Two worm drives share one oil-filled iron case, open at the back. This part closes it and carries both rear bearings. Datum: lower shaft axis on the joint face; x right, y up, depth backward.

- Case rim: around the lower axis from radius 91 to 107; around the upper axis, at (90, 335), from 69 to 91.5. Between them it runs straight, from 60 to 89 either side of each axis. The lower chamber ends at y 182, its air pocket at 199, and the upper chamber begins at 210.
- Lower bearing: taper roller, 80 outside, 20 deep from the joint, with a 1 mm setting ring behind it. It brings 8 kN across and 1.5 kN along in every shot, and 2.2 times that at the drive's peak.
- Upper bearing: ball, 47 x 14. Its outer ring is held, and the shaft slides in the inner one.
- Both 20 mm shafts pass through 35 x 7 lip seals.
- An encoder sits on each axis, 34 behind the joint, with M4 screws 44 either side: level below, upright above.
- Switch brackets: M5 screws at (±12, 92) and (90 ±12, 243).
- Both chambers are filled and drained from behind, through M12 x 1.5 threads; the lower one's air pocket is at (35, 190).

300 a year.

The bosses, the long closed outline and the damp oil side point to a sand casting in grey iron, the same as the case, so both grow alike when warm. It is cast with its inner face down and milled from both sides.

The finished wall is 18 mm, and 16 under each spot-faced screw head. Four of these holes are also sunk from the joint face, 14 mm wide and 4 deep, for the heads of fixture screws; that leaves 10.5 mm at the hole's edge. Around each axis a boss, 106 mm across at its foot, rises to the encoder's plane. It leaves 13 mm of iron round the 80 mm seat. That seat is 21 mm deep, for bearing and ring. A 72 mm recess behind it keeps the cage free, and the seal's seat follows.

Fifteen M8 screws follow the rim. Round the lower axis they sit at radius 99, in the middle of the 16 mm land. Two 8 mm dowels place the bearing seats on the case.

Four ports take three oil plugs and the breather, which opens into the air pocket. Flat pads are milled for the switch brackets.

The part in build123d (millimetres):

```python
"""Case cover.

The lower shaft's axis stands at x = -30, y = 130, and the joint face at z = -140; depth runs along -z.
ARM is the lower drive, TILT the upper one.
"""

import math
from types import SimpleNamespace as Sizes
from build123d import *

PITCH = {3: 0.5, 4: 0.7, 5: 0.8, 6: 1, 8: 1.25, 10: 1.5, 12: 1.75, 16: 2}
CLEAR = {3: 3.4, 4: 4.5, 5: 5.5, 6: 6.6, 8: 9, 10: 11, 12: 13.5, 16: 18}
RUNOUT = 3
LEAD_IN = 1
K6 = 0.012
SLIDE = 0.04
PILOT = 0.08
P7, M7, SHIM = 0.03, 0.012, 1  # a seat under a heavily and a lightly loaded bearing; shims, chosen at assembly from 0.5 to 1.5 in steps of 0.05
TAPERS = {"30204": (20, 47, 15.25, 14, 12), "30206": (30, 62, 17.25, 16, 14), "32006": (30, 55, 17, 17, 13), "32008": (40, 68, 19, 19, 14.5),
          "32010": (50, 80, 20, 20, 15.5)}  # ISO 355: bore, outside, width, cone, cup
BALLS = {"6204": (20, 47, 14), "6006": (30, 55, 13), "6010": (50, 80, 16)}
END_PLAY = 0.05  # at each of the tilt shaft's two thrust faces, set with a feeler
UP, DOWN = (Align.CENTER, Align.CENTER, Align.MIN), (Align.CENTER, Align.CENTER, Align.MAX)


def polar(radius, angle):
    return Vector(radius * math.cos(math.radians(angle)), radius * math.sin(math.radians(angle)))


def around(radius, count, first=0, centre=Vector()):
    return [tuple(centre + polar(radius, first + 360 * k / count))[:2] for k in range(count)]


def heading(start, end):
    return math.degrees(math.atan2(end.Y - start.Y, end.X - start.X))


def knee(p, from_p, q, from_q, side):
    """The pivot that lies at these distances from two others."""
    span = (q - p).length
    return p + polar(from_p, heading(p, q) + side * math.degrees(math.acos((from_p ** 2 + span ** 2 - from_q ** 2) / (2 * from_p * span))))


FACE_Y, HEAD_Z = -130, 980
CRANK_AXIS, SHOULDER = Vector(-30, 130), Vector(60, 465)
CRANK, SHORT_LINK, LINK_UPPER, LINK_LOWER, MAIN_ARM, LADLE_ARM, ELBOW_TO_LINK = 245, 230, 165, 560, 685, 940, 275
CRANK_ANGLE, CRANK_DIP, CRANK_STANDBY, CRANK_POUR, CUP_ANGLE = 103, 6, 76, 143, 193
CUP_BACK, CUP_FORWARD = -60, 120  # the cup's tilt from level


def linkage(angle):
    """The long link's top and low pin, the elbow and the tip at this angle of the crank."""
    pin = CRANK_AXIS + polar(CRANK, angle)
    top = knee(SHOULDER, SHORT_LINK, pin, LINK_UPPER, -1)
    low = pin + polar(LINK_LOWER, heading(top, pin))
    elbow = knee(SHOULDER, MAIN_ARM, low, ELBOW_TO_LINK, 1)
    return top, low, elbow, elbow + polar(LADLE_ARM, heading(elbow, low))


TOP_PIN, LOW_PIN, ELBOW, TIP = linkage(CRANK_ANGLE)
CASE = Sizes(back=-140, floor=-56, bore=100, worm_z=-90, side=89, pad=2.5, stock=3, cored=92, hub_depth=18, room=60, draft=1, room_draft=1.5, corner=8, low_r=107, low_room=91, high_room=69,
             low_box=(162, 330), low_room_top=312, dome=(50, 329), high_bottom=320, high_room_box=(340, 440))
CASE_SCREWS = [*(tuple(CRANK_AXIS + polar(99, a))[:2] for a in (22, 158, 202, 247, 293, 338)), (-105, 285), (45, 285), (-70, 321),
               (-15, 345), (136, 355), *(tuple(SHOULDER + polar(79, a))[:2] for a in (0, 60, 120, 180))]
LUG = Sizes(w=30, t=16, reach=14, draft=3, sink=(14, 4), at=[(CRANK_AXIS, 123, 0), (CRANK_AXIS, 123, 205), (SHOULDER, 108, 140)])  # sink: takes a fixture screw's head
COVER_SINKS = [CASE_SCREWS[k] for k in (6, 7, 11, 14)]
CASE_DOWELS = [tuple(CRANK_AXIS + polar(99, 225))[:2], tuple(SHOULDER + polar(79, 30))[:2]]
COVER = Sizes(t=16, draft=2, spot=18, skin=2, boss=106, boss_top=-174, seal=35, seal_z=(-171, -164), hole=22, plugs=[(-30, 55), (90, 356), (22, 405)], breather=(5, 320), pad_out=86, pad_d=52)
COVER_PORTS = [*COVER.plugs, COVER.breather]
TEETH, BACKLASH, FLANK = 40, 0.3, math.tan(math.radians(20))


def worm_stage(**sizes):
    """A one-start worm, DIN 3976, and its throated wheel."""
    s = Sizes(**sizes)
    s.wheel_d, s.lead = s.module * TEETH, math.pi * s.module
    s.worm_d = 2 * s.centres - s.wheel_d
    s.worm_od, s.worm_root = s.worm_d + 2 * s.module, s.worm_d - 2.5 * s.module
    s.groove = s.lead / 2 + BACKLASH / 2 - (s.worm_d - s.worm_root) * FLANK
    s.worm_at = s.axis + Vector(0, s.side * s.centres)
    journal, s.bore, width = TAPERS[s.bearing][:3]
    end, shoulder = CASE.side - SPIGOT, CASE.side - SPIGOT - width
    s.drive_end = CASE.side + REDUCER_PLATE_T + s.unit.width
    s.worm = [(journal + K6, -end, -shoulder), (s.collar, -shoulder, -s.thread), (s.worm_od, -s.thread, s.thread), (s.collar, s.thread, shoulder), (journal + K6, shoulder, end), (s.drive_d - SLIDE, end, s.drive_end)]
    s.cap_out, s.cap_in = [(s.bore - 0.05, SHIM - SPIGOT, 0), (s.cap, 0, CAP_T)], [(s.bore - 12, SHIM - SPIGOT, -SPIGOT + 4), (0, -SPIGOT + 4, CAP_T)]
    s.rim_in = [(s.pilot, -s.face / 2, WHEEL_WEB), (s.core_flange + 1, WHEEL_WEB, s.face / 2)]
    s.unit_holes = [(x, y) for x in (-s.unit.holes, s.unit.top_holes) for y in (-s.unit.holes, s.unit.holes)]
    return s


SPIGOT = 9.75
CAP_T = 10
REDUCER_PLATE_T = 12
WHEEL_WEB = 4
ARM = worm_stage(axis=CRANK_AXIS, side=1, module=4, centres=100, face=40, rim=171, thread=35, bearing="30206", collar=37, neck=(28, 54), drive_d=25, end_screw=10, washer=(30, 2.5), key=(8, 50, 145), seal=40, shim=50,
                 cap=98, cap_circle=40, screw=8, pilot=90, core_flange=126, wheel_circle=54, wheel_screw=10, pads={1: (178, 310), -1: (178, 335)},
                 unit=Sizes(ratio=7.5, centres=50, width=87, foot=60, top=84, holes=40, top_holes=64, grip=80, face=80, hub=40, flange=120, neck=42, d=156, length=237, box=98, box_top=124, shaft=19, brake=55))
TILT = worm_stage(axis=SHOULDER, side=-1, module=3, centres=80, face=28, rim=128, thread=28, bearing="30204", collar=27, neck=(27, 54), drive_d=18, end_screw=8, washer=(24, 2), key=(6, 40, 130), seal=30, shim=37,
                  cap=78, cap_circle=32, screw=6, pilot=60, core_flange=92, wheel_circle=38, wheel_screw=6, pads={1: (315, 500), -1: (338, 500)},
                  unit=Sizes(ratio=5, centres=40, width=73, foot=50, top=72, holes=35, top_holes=55, grip=70, face=70, hub=30, flange=90, neck=33, d=122, length=190, box=80, box_top=104, shaft=11, brake=0))
ARM.core_out, ARM.core_in, ARM.core_key = [(80, -50, -20), (ARM.pilot - PILOT, -20, WHEEL_WEB), (ARM.core_flange, WHEEL_WEB, 20)], [(52, -50, 20)], (14, 63, -105)
TILT.core_out = [(30, -48, -46), (36, -46, -14), (TILT.pilot - PILOT, -14, WHEEL_WEB), (TILT.core_flange, WHEEL_WEB, 14), (36, 14, 21 - END_PLAY)]
TILT.core_in, TILT.core_key, CORE_SET_SCREW = [(20, TILT.core_out[0][1], TILT.core_out[-1][2])], (6, 40, -95), -30  # the upper shaft is held lengthways at its front, and slides in its rear bearing
ENCODER = Sizes(d=70, length=38, ears=44, collar=9)
CAM = Sizes(base=22, lobe=30, flank=5, t=10, z=-228, pitch=25, gap=2, mark=28, overrun=(1, 3), allowance=4)
SWITCH_BRACKET = Sizes(w=36, t=5, out=70, foot=32, beyond=16, screws=12, screw_out=92, thread=8.5)
ARM.lobes = [(CRANK_DIP, CRANK_DIP + CAM.mark), (CRANK_STANDBY, CRANK_STANDBY + CAM.mark), (CRANK_POUR - CAM.mark, CRANK_POUR), (CRANK_DIP - CAM.overrun[0], CRANK_POUR + CAM.overrun[1])]
TILT.lobes = [(0, CAM.mark), (CUP_BACK - CAM.overrun[0], CUP_FORWARD + CAM.overrun[1])]
ARM.cam_z, TILT.cam_z = ([CAM.z - k * CAM.pitch for k in range(len(s.lobes))] for s in (ARM, TILT))
ARM.ears, TILT.ears = 0, -90


def drilled(d, depth):
    Cylinder(d / 2, depth, align=DOWN, mode=Mode.SUBTRACT)


def tapped(d, depth, pitch=None):
    pitch = pitch or PITCH[d]
    drilled(d, depth)
    drilled(math.ceil(round((d - pitch) * 10, 3)) / 10, depth + RUNOUT * pitch)


def sunk(d, depth):
    drilled(d, depth)
    with Locations((0, 0, -depth)):
        Cone(0, d / 2, 0.3 * d, align=DOWN, mode=Mode.SUBTRACT)


def led_in(d):
    Cone(d / 2 - 1, d / 2 + LEAD_IN, 1 + LEAD_IN, align=DOWN, mode=Mode.SUBTRACT)


def facing(point, normal):
    return Plane(origin=point, z_dir=normal).location


def on(points, z, normal=1):
    return [facing((x, y, z), (0, 0, normal)) for x, y in points]


def case_outline(side):
    with BuildSketch() as outline:
        for s, r, (low, high) in ((ARM, CASE.low_r, CASE.low_box), (TILT, side, (CASE.high_bottom, SHOULDER.Y))):
            with Locations(s.axis):
                Circle(r)
            with Locations((s.axis.X, low)):
                Rectangle(2 * side, high - low, align=(Align.CENTER, Align.MIN))
        fillet([v for v in outline.vertices() if CRANK_AXIS.Y + 1 < v.Y < SHOULDER.Y - 1], CASE.corner)
    return outline.sketch


def case_side(s, side):
    """A machined side of the case, at its worm's axis: x up, z outward."""
    return Plane((s.axis.X + side * CASE.side, s.worm_at.Y, CASE.worm_z), x_dir=(0, 1, 0), z_dir=(side, 0, 0))


def make_cover_casting(stock=0):
    face = Pos(0, 0, CASE.back) * case_outline(CASE.side)
    with BuildPart() as casting:
        extrude(face, amount=-COVER.t - COVER.skin, taper=COVER.draft)
        if stock:
            extrude(face, amount=stock, taper=-COVER.draft)
        with Locations(*on([tuple(p)[:2] for p in (CRANK_AXIS, SHOULDER)], CASE.back - COVER.t, -1)):
            rise = CASE.back - COVER.t - COVER.boss_top + stock
            Cone(COVER.boss / 2, COVER.boss / 2 - rise * math.tan(math.radians(3)), rise, align=UP)
        fillet([e for e in casting.edges().filter_by(GeomType.CIRCLE) if e.is_closed and abs(e.arc_center.Z - CASE.back + COVER.t + COVER.skin) < 0.01], 3)
    return casting.part


COVER_SEATS = [(s, outside - fit, width + shim) for s, fit, shim, (_, outside, width, *_) in ((ARM, P7, SHIM, TAPERS["32010"]), (TILT, M7, 0, BALLS["6204"]))]
COVER_PADS = [(s.axis.X, s.axis.Y + s.side * COVER.pad_out) for s in (ARM, TILT)]
ENCODER_SCREWS = [p for s in (ARM, TILT) for p in around(ENCODER.ears, 2, s.ears, s.axis)]
BRACKET_SCREWS = [(s.axis.X + side * SWITCH_BRACKET.screws, s.axis.Y + s.side * SWITCH_BRACKET.screw_out) for s in (ARM, TILT) for side in (-1, 1)]
COVER_FACE = CASE.back - COVER.t
HEAD = Pos(0, FACE_Y, HEAD_Z) * Rot(90, 0, 0)
FLIP = Rot(180, 0, 0)


def at(point, z=0, angle=0):
    return HEAD * Pos(*tuple(point)[:2], z) * Rot(0, 0, angle)


crank = at(CRANK_AXIS, 0, CRANK_ANGLE)
tilt, idler, pour = (at(p, 0, CUP_ANGLE) for p in (SHOULDER, ELBOW, TIP))
ARM.turn, TILT.turn, ARM.shaft, TILT.shaft = CRANK_ANGLE, CUP_ANGLE, crank, tilt
for s in (ARM, TILT):
    s.wheel = s.shaft * Pos(0, 0, CASE.worm_z)
    s.worm_place = HEAD * Plane((s.worm_at.X, s.worm_at.Y, CASE.worm_z), x_dir=(0, -s.side, 0), z_dir=(s.side, 0, 0)).location * Rot(0, 0, TEETH * (s.turn - 90 * s.side))
    s.plate, s.blind = (HEAD * case_side(s, side).location for side in (s.side, -s.side))
    s.out = CASE.side + REDUCER_PLATE_T + s.unit.width / 2
    s.reducer = at(s.worm_at + Vector(s.side * s.out, 0), CASE.worm_z)
    s.motor = s.reducer * Pos(0, s.unit.centres, -s.unit.face)
    s.shield = s.motor * Pos(0, 0, 0.4 * s.unit.d - s.unit.length)
    s.bearings = [end * Pos(0, 0, -SPIGOT) * FLIP for end in (s.plate, s.blind)]
    s.encoder = at(s.axis, COVER.boss_top) * FLIP
    s.bracket = HEAD * Plane((s.axis.X, s.axis.Y + s.side * SWITCH_BRACKET.out, COVER_FACE), x_dir=(0, s.side, 0), z_dir=(0, 0, -1)).location
    s.sensors = [HEAD * facing((s.axis.X, s.axis.Y + s.side * (CAM.lobe + CAM.gap), z), (0, s.side, 0)) for z in s.cam_z]
    s.cams = [at(s.axis, z, 90 * s.side + CRANK_ANGLE * (s is ARM) - sum(lobe) / 2) for z, lobe in zip(s.cam_z, s.lobes)]

with BuildPart() as cover:
    add(make_cover_casting())
    for s, bore, width in COVER_SEATS:
        with Locations((s.axis.X, s.axis.Y, CASE.back)):
            drilled(bore, width)
            led_in(bore)
            drilled(round(bore) - 8, CASE.back - COVER.seal_z[1])  # clears the cage
            drilled(COVER.seal, CASE.back - COVER.seal_z[0])
            drilled(COVER.hole, CASE.back - COVER.boss_top)
    for points, d in (([*CASE_SCREWS, *COVER_PORTS], COVER.spot), (COVER_PADS, COVER.pad_d)):
        with Locations(*on(points, COVER_FACE - 2 * COVER.skin, -1)):
            drilled(d, 2 * COVER.skin)
    for points, d in ((CASE_SCREWS, CLEAR[8]), (CASE_DOWELS, 8), (COVER_PORTS, 12)):
        with Locations(*on(points, CASE.back)):
            drilled(d, COVER.t + 2 * COVER.skin)
    with Locations(*on(COVER_SINKS, CASE.back)):
        sunk(*LUG.sink)
    with Locations(*on(ENCODER_SCREWS, COVER.boss_top, -1)):
        tapped(4, 8)
    with Locations(*on(BRACKET_SCREWS, COVER_FACE, -1)):
        tapped(5, SWITCH_BRACKET.thread)

result = cover.part
```
